Please design the body that carries a solid state relay on an upright cabinet panel and cools it. We need 20,000 a year, at low cost.

Datum: panel face z = 0, centreline x = 0, mid-height y = 0; millimetres.

- Panel: M5 screws at x ±45.5, y ±45, with 10 mm washers, driven from the front.
- Relay in front, base 74 wide and 105 high: M4 screws at x ±24, y ±46, 1.8 N·m. It needs a seat flat within 0.1, Ra 3.2 µm.
- Alternative module, 20 or 34 wide: M5 screws at x 0, y ±40.
- One end: 80 mm square fan, M4 screws on a 71.5 square centred on x = 0, frame clear of the panel, 150 m³/h.
- Other end: 8 mm earth lug on an M4 screw, on bare metal.

The relay gives off 113 W; its base may reach 80 °C in 40 °C air. Hands put 150 N on the seat. Room: 115 wide, 170 high, 90 deep.

Heat decides this part: 40 K for 113 W allows 0.35 K/W. Extruded aluminium 6063-T6 conducts about 200 W/mK and forms the whole section in one pass.

Two 4 mm walls carry heat from the 5.3 mm seat to ten 2 mm fins and the base. The 22 x 70 mm duct between them adds cooled surface. At 150 mm long, about 0.13 m² meets the air; the fan's effect needs a heater test.

Screw channels are extruded at 3.3 mm, ready for M4 taps. The lower pair, 4.5 mm above the panel, keeps the fan's frame 0.25 mm clear and also takes the earth screw at the other end.

The profile is anodised before sawing, so the cut ends and the faced seat are bare. The seat's holes go right through and have chamfered mouths, so no burr lifts the relay. The 100 mm base reaches 10 mm past the seat on each side, leaving its open slots in reach of a driver.

The model, in build123d:

```python
"""Heat sink."""

from build123d import *

LENGTH = 150
HEIGHT = 80
SEAT_W, SEAT_T = 80, 5.3
SEAT_STOCK = 0.5  # faced off to leave the seat flat and bare
CHAMFER = 0.25  # the seat's rim and the mouths of its holes
BASE_W, BASE_T = 100, 3.5  # flat underside
WALL_T = 4
DUCT_W, DUCT_H = 22, 70
CORNER_R = 0.4  # every corner of the extruded section
FIN_COUNT = 5  # on each side
FIN_SPAN = 69  # tip to tip
FIN_T = 2
FIN_PITCH = 11.5
FIN_Z = 16  # middle of the lowest fin
FAN_PITCH = 71.5
CHANNEL_Z = 4.5  # axis of the lower pair
CHANNEL_D = 3.3
CHANNEL_MOUTH = 2.4
RIB_W, RIB_H = 8.5, 7  # the pair of ribs round each lower channel
CHANNEL_THREAD, CHANNEL_THREAD_DEPTH = 4, 12
FAN_END = Location((0, LENGTH / 2, CHANNEL_Z + FAN_PITCH / 2), (-90, 0, 0))
EARTH_END = Location((0, -LENGTH / 2, CHANNEL_Z), (90, 0, 0))
FAN_SCREWS = [FAN_END * place for place in GridLocations(FAN_PITCH, FAN_PITCH, 2, 2)]
EARTH_SCREWS = [EARTH_END * place for place in GridLocations(FAN_PITCH, 0, 2, 1)]
SLOT_W, SLOT_DEPTH = 5.5, 8
SLOT_PITCH = 90
RELAY_THREAD, RELAY_ACROSS, RELAY_ALONG = 4, 48, 92  # M4: 105 x 74 three-phase relay, 4.8 slots open from 90
MODULE_THREAD, MODULE_ALONG = 5, 80  # M5: standard 20 or 34 mm thyristor module
TAPPED = {
    RELAY_THREAD: GridLocations(RELAY_ACROSS, RELAY_ALONG, 2, 2).locations,
    MODULE_THREAD: GridLocations(0, MODULE_ALONG, 1, 2).locations,
}


def profile():
    """The extruded section: x across, y up from the underside of the base."""
    standing = (Align.CENTER, Align.MIN)
    with BuildSketch() as section:
        # Base, core and seat
        Rectangle(BASE_W, BASE_T, align=standing)
        Rectangle(DUCT_W + 2 * WALL_T, HEIGHT, align=standing)
        with Locations((0, HEIGHT - SEAT_T)):
            Rectangle(SEAT_W, SEAT_T + SEAT_STOCK, align=standing)
        # Fins with round tips
        with Locations([(0, FIN_Z + i * FIN_PITCH) for i in range(FIN_COUNT)]):
            SlotOverall(FIN_SPAN, FIN_T)
        # Ribs and mouths of the lower channels
        with GridLocations(FAN_PITCH, 0, 2, 1):
            Rectangle(RIB_W, RIB_H, align=standing)
            with Locations((0, CHANNEL_Z)):
                Rectangle(CHANNEL_MOUTH, RIB_H - CHANNEL_Z, align=standing, mode=Mode.SUBTRACT)
        # Screw channels; the upper pair opens through the underside of the seat
        with Locations((0, CHANNEL_Z)), GridLocations(FAN_PITCH, FAN_PITCH, 2, 2, align=standing):
            Circle(CHANNEL_D / 2, mode=Mode.SUBTRACT)
        # Air duct
        with Locations((0, HEIGHT - SEAT_T - DUCT_H / 2)):
            Rectangle(DUCT_W, DUCT_H, mode=Mode.SUBTRACT)
        # Die radii; the fin tips are round already
        tip_x = (FIN_SPAN - FIN_T) / 2
        fillet(section.vertices().filter_by(lambda v: abs(abs(v.X) - tip_x) > 0.01), CORNER_R)
    return section.face()


section = profile()
with BuildPart() as sink:
    with BuildSketch(Plane.XZ):
        add(section)
    extrude(amount=LENGTH / 2, both=True)
    # Faced seat with a broken rim
    split(bisect_by=Plane.XY.offset(HEIGHT), keep=Keep.BOTTOM)
    chamfer(sink.faces().sort_by(Axis.Z)[-1].edges(), CHAMFER)
    # Panel slots in both flanges
    with BuildSketch():
        with GridLocations(BASE_W, SLOT_PITCH, 2, 2):
            SlotOverall(2 * SLOT_DEPTH, SLOT_W)
    extrude(amount=BASE_T, mode=Mode.SUBTRACT)
    # Tapped holes through the seat
    for thread, places in TAPPED.items():
        with Locations((0, 0, HEIGHT)), Locations(places):
            CounterSinkHole(thread / 2, thread / 2 + CHAMFER, SEAT_T, counter_sink_angle=90)
    # Fan and earth threads
    with Locations(FAN_SCREWS + EARTH_SCREWS):
        Hole(CHANNEL_THREAD / 2, CHANNEL_THREAD_DEPTH)

result = sink.part
```
